A light plastic canopy on a quadcopter swings through 110 degrees on two hinge points, and each needs a bearing sleeve. The canopy's knuckle is 4 mm thick with a 3.74 mm bore, and has a 5.6 mm recess on its outer side. An M2 screw passes through and is tightened hard into a metal block on the inner side. The canopy must still turn freely, with 0.3 mm of side play at each face of the knuckle, and must not slip off over the screw's head. Loads are a few newtons by hand, outdoors. Two per aircraft make 1,000 a year.

The screw has to be tight while the canopy stays loose, so the sleeve must take the clamping force and be longer than the knuckle. I make its body 4 + 2 x 0.3 = 4.6 mm long. Tightened, it stands fast on the block, and the canopy turns on it.

The outside is 3.5 mm, which leaves 0.24 mm in the bore, ample for a part moved by hand. The 2.2 mm hole clears the M2 screw and leaves a wall of 0.65 mm. A flange, 5 mm across and 0.5 mm thick, keeps the knuckle on and drops into the recess.

All of it is round on one axis, so it is turned, drilled and parted from 6061-T6 bar. Plastic would creep under the screw and let it loosen.

The model, in CadQuery:

```python
"""Hinge bush."""

import cadquery as cq

KNUCKLE_T = 4
HINGE_PLAY = 0.3
BUSH_D, BUSH_BORE, BUSH_LENGTH, BUSH_FLANGE = 3.5, 2.2, KNUCKLE_T + 2 * HINGE_PLAY, (5, 0.5)

result = (
    cq.Workplane("XY")
    .circle(BUSH_D / 2)
    .extrude(BUSH_LENGTH)
    .faces(">Z")
    .workplane()
    .circle(BUSH_FLANGE[0] / 2)
    .extrude(BUSH_FLANGE[1])
    .faces(">Z")
    .workplane()
    .hole(BUSH_BORE)
)
```
